The front end of each of a drone's two booms, a box 25 mm wide and 22 mm high, needs a rounded nose for the air and for knocks in handling. From the boom's end a tenon 23.2 mm wide and 20.2 mm high sticks out by 8 mm, centred on the boom's axis; a motor 50 mm across, its base about 13 mm above that axis, stands with its rim 1 mm behind the boom's end, and its rotor turns some 70 mm above the axis. The part carries only its own weight at 3 g, but it sits at the very tip of the boom and should be as light as it can; 600 a year are made, for use in sun.

Nothing but air and knocks loads this piece, so it is a thin shell, printed in ASA with no tool.

It is 24 mm long and 34 mm wide, and reaches from 12.5 mm below the boom's axis to 21 mm above it. The top thus stands in front of the motor's base and shields it from the stream. The front corners have a radius of 14 mm in plan and the top edge 9 mm.

The rear 5 mm is a solid frame round the tenon, with 0.1 mm of room on each side for glue. Beyond it the pod is hollow, with side walls of about 1.75 mm at the frame.

It prints standing on the face that meets the boom. The hollow narrows toward the front at about 45°, so its roof needs no support.

The part in CadQuery (millimetres):

```python
"""Nose pod. x runs forward from the motor's axis, so the boom's end is at x = 26; z runs up from the boom's axis."""

import cadquery as cq

GLUE = 0.1
BOOM_W = 25
BOOM_H = 22
BOOM_WALL = 0.7
BOOM_PAST = 26
PRINT_FIT = 0.2
BLOCK_TENON = 8
NOSE_POD, NOSE_POD_Z = (24, 34), (-12.5, 21)
NOSE_POD_HOLLOW = [(5, 30.5, -11, 19, 6), (12, 29, -11, 19, 5), (22.5, 8, -3, 10, 3)]  # length, width, bottom, top, corner; its roof prints without support

POD_FLOOR = BOOM_PAST + BLOCK_TENON + GLUE
BLOCK = (BOOM_W - 2 * BOOM_WALL - 2 * PRINT_FIT, BOOM_H - 2 * BOOM_WALL - 2 * PRINT_FIT)


def pod_socket():
    """Takes the tenon that sticks out of the boom's end"""
    return (
        cq.Workplane("YZ", origin=(BOOM_PAST, 0, 0))
        .rect(*(v + 2 * GLUE for v in BLOCK))
        .extrude(POD_FLOOR - BOOM_PAST)
    )


length, width = NOSE_POD
pod = (
    cq.Workplane("XY", origin=(BOOM_PAST, 0, NOSE_POD_Z[0]))
    .box(length, width, NOSE_POD_Z[1] - NOSE_POD_Z[0], centered=(False, True, False))
    .edges("|Z and >X")
    .fillet(14)
)
pod = pod.faces(">Z").edges("not <X").fillet(9)
pod = pod.faces("<Z").edges("not <X").fillet(3)

sections = [
    cq.Sketch()
    .rect(wide, high - low)
    .vertices()
    .fillet(corner)
    .moved(cq.Location((0, (low + high) / 2, x)))
    for x, wide, low, high, corner in NOSE_POD_HOLLOW
]
hollow = cq.Workplane("YZ", origin=(BOOM_PAST, 0, 0)).placeSketch(*sections).loft(ruled=True)

result = pod.cut(pod_socket()).cut(hollow)
```
